Inside a toy's body, this part keeps a posable arm from being pulled out, and presses on the rubber ring that gives the arm its friction.

- Datum: the shoulder axis and the inner face of the body's wall; mm.
- Wall: hole 7.3 across. A curved stop slot begins at radius 5.9 and must not catch the ring.
- Ring: 7 inside, 1.5 thick, lying on the wall, to be squeezed to 1.17 along the axis.
- Arm's peg: 7 across, ending 2.37 inside the wall. Its last 1.3 has a flat 0.5 deep, and there is a pilot hole for a 2.2 x 9.5 screw, head 4.2 across.
- The part must turn with the arm, so that posing never loosens the screw.
- Load: a 70 N pull at the hand levers up to 540 N along the axis, for ten seconds.
- Two per toy, 120,000 a year.

A round ABS cap does all three jobs, and a two-plate mould makes it without slides. It fits either arm.

Its socket, 7.1 mm across and 1.2 deep, has a flat that matches the peg's. The cap therefore turns with the arm, and the screw sees no twist. The socket's floor rests on the peg's end, so the gap to the wall is 2.37 - 1.2 = 1.17 mm however hard the screw is tightened. That sets the ring's squeeze.

The cap is 12 mm across. It covers the ring, which is 10 mm outside and stays inward of the stop slot.

Under the screw head the floor is 2.6 mm thick, with a 2.4 mm hole. In the pull test the head tries to punch through it: 540 / (π x 4.2 x 2.6) = 16 MPa in shear. A floor of 1.6 mm would carry 540 / (π x 4.2 x 1.6) = 26 MPa. That is about what ABS holds for a short time, and would leave no reserve for bending. The thicker cap bends as well, so this floor is the shoulder's weak spot and needs testing first. The whole cap is 3.8 mm high, and the screw still reaches 9.5 - 2.6 = 6.9 mm into the peg.

The part in CadQuery (millimetres):

```python
"""Arm retainer. z = 0 is its face on the ring, 1.17 inside the body's wall; z runs along the shoulder axis into the body."""

import math
import cadquery as cq

DRAFT = 1.5  # degrees: outer walls
RETAINER_FLOOR = 2.6  # under the screw's head, which pulls at it with up to 540 N
CLEAR_D = 2.4
KEY_L, KEY_FLAT = 1.2, 0.5  # the flatted end of a hinge's peg, which carries its cap round so that the screw stays tight
ARM_PEG_D = 7
RETAINER_D, RETAINER_H = 12, KEY_L + RETAINER_FLOOR


def slope(degrees):
    return math.tan(math.radians(degrees))


def key_socket(d):
    """The seat for a peg's flatted end, from z = 0."""
    r = d / 2 + 0.05
    past_flat = (
        cq.Workplane("XY")
        .box(2 * r, 2 * r, KEY_L, centered=(True, False, False))
        .translate((0, r - KEY_FLAT, 0))
    )
    return cq.Workplane("XY").circle(r).extrude(KEY_L).cut(past_flat)


retainer = (
    cq.Workplane("XZ")
    .polyline([
        (0, 0),
        (RETAINER_D / 2, 0),
        (RETAINER_D / 2 - RETAINER_H * slope(DRAFT), RETAINER_H),
        (0, RETAINER_H),
    ])
    .close()
    .revolve(360, (0, 0), (0, 1))
    .cut(key_socket(ARM_PEG_D))
    .cut(cq.Workplane("XY").circle(CLEAR_D / 2).extrude(RETAINER_H))
)

result = retainer
```
